A coil spring in an office chair's recline mechanism pushes up against a 4 mm steel bridge, and this piece sits between the two. Along the axis of the M12 bolt that runs through all three, with the bridge's underside as datum, the bridge has an 18.4 mm hole, and the spring's ground end, 51 mm outside and 33 mm inside, stands 2 mm below; the spring must stay centred and the bolt's thread must not rub on the bridge as it slides 11 mm and swings by about half a degree. The force reaches 4.4 kN, and 30,000 pieces are needed each year.

All the force goes straight through a flat 2 mm flange, so strength is no problem: 4,400 N on the ring between 33 and 49 mm diameter is about 4.3 MPa. That allows plain PA6, which is tough and slides well against the bolt's thread. It is injection moulded, parted in the flange.

Upward, a collar fills the bridge's thickness and locates the piece with 0.15 mm a side at its root. Its bore leaves 0.8 mm round the bolt, enough for the small swing, and keeps the thread off the steel edge.

Downward, a ring 6 mm tall and about 2 mm thick stands inside the spring with 0.4 mm a side and centres it. It is a ring and not a solid plug, so that the walls stay even. Both collar and ring taper slightly to leave the mould.

CAD program (CadQuery, mm):

```python
"""Spring seat. Lies under the bridge, centres the spring and guides the bolt."""

import cadquery as cq

SHEET = 4
BRIDGE_HOLE = 18.4
BOLT_D = 12
BRIDGE_AT = 29
SPRING_AT = 31
SPRING_D = 51
SPRING_WIRE = 9

floor, rim, spigot = BRIDGE_AT - SPRING_AT, SPRING_D / 2 - 1, SPRING_D / 2 - SPRING_WIRE - 0.4
seat = (
    cq.Workplane("XZ")
    .polyline([(BOLT_D / 2 + 0.8, floor), (spigot - 2.2, floor), (spigot - 2, floor - 6), (spigot - 0.3, floor - 6), (spigot, floor), (rim, floor), (rim, 0),
               (BRIDGE_HOLE / 2 - 0.15, 0), (BRIDGE_HOLE / 2 - 0.25, SHEET), (BOLT_D / 2 + 0.9, SHEET)])
    .close()
    .revolve(360, (0, 0, 0), (0, 1, 0))
)

result = seat
```
